Empty vial carriers must not fall out when a mixing cradle turns over. One side is already held by a ledge on the cradle's wall. This piece holds the other side, where the cradle is open to a conveyor belt.

Positions are from the cradle floor and the lane's centreline:

1. Three carriers stand at 45 mm pitch. Each is 40 mm across up to 34.5 mm height, then has a 35 mm neck up to 40 mm.
2. The belt's flights pass through this side up to 28 mm height.
3. Vial lids have tabs that sweep a radius of 22.6 mm, about 79 mm above the floor.
4. The cradle's roof has its underside at 115 mm and its edge 25.5 mm from the centreline. It is 132 mm long.
5. A fixed cover starts 27 mm from the centreline.
6. Load: three 31 g carriers, swung at 180° a second.
7. Wet, wiped daily; 20 a year.

The flights need the lower part of this side open, so the keeper can't stand on the floor. It hangs from the roof instead.

It is one L of 1.5 mm 304, laser cut, folded once and welded along the roof's edge. The upright lies between 24 and 25.5 mm from the centreline. That leaves about 1.4 mm to the swept lid tabs and 1.5 mm to the fixed cover.

At 36 mm height the sheet turns inward to form a ledge. Its edge stops at 18 mm, 0.5 mm from the carriers' necks, and covers 2 mm of their step. The ledge is 1.5 mm above the step, so carriers slide in freely and drop only that far when inverted. It also passes 8 mm above the flights.

The three carriers weigh less than 1 N together. A full 132 mm length guides each neck throughout the cradle. Passivating follows welding.

The part in FreeCAD (millimetres):

```python
"""Cradle keeper."""

import math

import FreeCAD as App
import Part
from FreeCAD import Vector

COLUMN = 45
BED_Z = 800
LANE_HALF = 21
CARRIER_STEP = 34.5
INVERTER_Z = 925
CRADLE_L = 3 * COLUMN - 3
CRADLE_T = 3
CRADLE_ROOF = 918
CRADLE_STRIP = (6, 1.5)
CRADLE_HALF, CRADLE_LEDGE_Z = LANE_HALF + 3, BED_Z + CARRIER_STEP + 1.5


def make_cradle_keeper():
    """Hangs from the cradle's roof, clear of the lids' tabs. Its ledge and the wall's guide the carriers' necks, so an empty carrier hangs on both when it is turned over. z = 0 is the axis about which the cradle turns, 125 above its floor"""
    (w, t), ledge = CRADLE_STRIP, CRADLE_LEDGE_Z - INVERTER_Z
    top = CRADLE_ROOF - CRADLE_T - INVERTER_Z
    y = -CRADLE_L / 2

    # centre of the bend, inner radius t and outer radius 2 * t
    cx, cz = CRADLE_HALF - t, ledge + 2 * t
    s = math.sqrt(0.5)

    p1 = Vector(CRADLE_HALF - w, y, ledge)
    p2 = Vector(cx, y, ledge)
    p3 = Vector(CRADLE_HALF + t, y, cz)
    p4 = Vector(CRADLE_HALF + t, y, top)
    p5 = Vector(CRADLE_HALF, y, top)
    p6 = Vector(CRADLE_HALF, y, cz)
    p7 = Vector(cx, y, ledge + t)
    p8 = Vector(CRADLE_HALF - w, y, ledge + t)
    outer = Vector(cx + 2 * t * s, y, cz - 2 * t * s)
    inner = Vector(cx + t * s, y, cz - t * s)

    section = Part.Wire([
        Part.LineSegment(p1, p2).toShape(),
        Part.Arc(p2, outer, p3).toShape(),
        Part.LineSegment(p3, p4).toShape(),
        Part.LineSegment(p4, p5).toShape(),
        Part.LineSegment(p5, p6).toShape(),
        Part.Arc(p6, inner, p7).toShape(),
        Part.LineSegment(p7, p8).toShape(),
        Part.LineSegment(p8, p1).toShape(),
    ])
    return Part.Face(section).extrude(Vector(0, CRADLE_L, 0))


result = make_cradle_keeper()
Part.show(result)
```
